Six battery packs, 8.4 kg together, must slide in and out of a robot's hull as one load, 300 robots a year. Each pack is 112 mm long, 127 mm wide and 62 mm high. Measured from the front packs' front face and the centreline, their centres lie at 56, 168 and 280 mm, 70.6 mm to each side. Round posts with M5 threads stand on the centreline at the same three stations and tie the packs down from above. Design what the packs stand on. It runs in two facing grooves, 3.4 mm high, whose bottoms are 140.4 mm from the centreline. The groove bars' inner faces are at 134.5 mm and start 15 mm ahead of the packs. A 4 mm stop pin stands in each groove, 341.9 mm back and 137.9 mm out. The hull's floor is 5 mm below, and the packs must not slide forward off it.

The grooves take a plain sheet edge, so the whole tray is one piece of 3.04 mm 5052-H32, laser-cut with a single fold. It is 280 mm wide, which leaves 0.4 mm at each groove's bottom.

The fold makes a 20 mm lip that stops the packs in front. The lip is only 256 mm wide, because it stands between the groove bars and clears them by 6.5 mm a side. Behind it the sheet steps out to full width.

Each pack needs support only round its edge. Six openings of 80 x 92 mm take out about 0.36 kg and leave rims of 16 mm or more under every pack. Three 5.5 mm holes take the posts' screws, whose low heads fit in the 5 mm below.

The rear corners are cut off by 4 mm at 45°. These slanted edges meet the two stop pins and centre the tray as it arrives.

CAD program (FreeCAD, mm):

```python
"""Battery tray."""

import FreeCAD as App
import Part
from FreeCAD import Vector
from math import sqrt

CLEAR = {2: 2.4, 2.5: 2.9, 3: 3.4, 4: 4.5, 5: 5.5, 6: 6.6, 8: 9.0}
SHEET = 3.04
SIDES = (-1, 1)
CELL = (112, 127, 62)  # BB-2590 pack
CELL_XS, CELL_Y = (-271, -159, -47), 70.6
CELL_ENDS = (CELL_XS[0] - CELL[0] / 2 - 0.2, CELL_XS[-1] + CELL[0] / 2 + 0.6)
TRAY_Y = 140
TRAY_BACK = 14
TRAY_LIP = (128, 20)


def block(x0, x1, y0, y1, z0, z1, r):
    """A box with its upright edges rounded."""
    box = Part.makeBox(x1 - x0, y1 - y0, z1 - z0, Vector(x0, y0, z0))
    upright = [e for e in box.Edges if e.BoundBox.ZLength > (z1 - z0) / 2]
    return box.makeFillet(r, upright)


def bent_sheet():
    """The floor and its front lip, bent from one sheet, at full width."""
    outer, inner = CELL_ENDS[0] - SHEET, CELL_ENDS[0]
    bend = 2 * SHEET  # outside radius
    top = TRAY_LIP[1]

    def at(x, z):
        return Vector(x, -TRAY_Y, z)

    def bend_middle(radius):
        return at(outer + bend - radius / sqrt(2), bend - radius / sqrt(2))

    section = Part.Wire([
        Part.LineSegment(at(outer, top), at(outer, bend)).toShape(),
        Part.Arc(at(outer, bend), bend_middle(bend), at(outer + bend, 0)).toShape(),
        Part.LineSegment(at(outer + bend, 0), at(TRAY_BACK, 0)).toShape(),
        Part.LineSegment(at(TRAY_BACK, 0), at(TRAY_BACK, SHEET)).toShape(),
        Part.LineSegment(at(TRAY_BACK, SHEET), at(outer + bend, SHEET)).toShape(),
        Part.Arc(at(outer + bend, SHEET), bend_middle(bend - SHEET), at(inner, bend)).toShape(),
        Part.LineSegment(at(inner, bend), at(inner, top)).toShape(),
        Part.LineSegment(at(inner, top), at(outer, top)).toShape(),
    ])
    return Part.Face(section).extrude(Vector(0, 2 * TRAY_Y, 0))


def make_battery_tray():
    """Its lip stops the packs in front, and its rear corners meet the stop pins. x = 0 lies 327 mm behind the packs' front face, and x runs rearward; z = 0 is the underside."""
    front, step, lip = CELL_ENDS[0] - SHEET - 1, CELL_ENDS[0] + 8, TRAY_LIP[0]
    side = [(front, lip), (step, lip), (step, TRAY_Y), (TRAY_BACK - 4, TRAY_Y), (TRAY_BACK, TRAY_Y - 4)]
    points = [Vector(x, y, 0) for x, y in side + [(x, -y) for x, y in side[::-1]]]
    plan = Part.Face(Part.makePolygon(points + points[:1])).extrude(Vector(0, 0, TRAY_LIP[1]))
    corners = [e for e in plan.Edges
               if abs(e.CenterOfMass.x - step) < 1e-4 and abs(abs(e.CenterOfMass.y) - TRAY_Y) < 1e-4]
    plan = plan.makeFillet(3, corners)
    tray = bent_sheet().common(plan)

    cuts = []
    for x in CELL_XS:
        for s in SIDES:
            cuts.append(block(x - 40, x + 40, s * CELL_Y - 46, s * CELL_Y + 46, 0, SHEET, 12))
        cuts.append(Part.makeCylinder(CLEAR[5] / 2, SHEET, Vector(x, 0, 0)))
    return tray.cut(cuts).removeSplitter()


result = make_battery_tray()
Part.show(result)
```
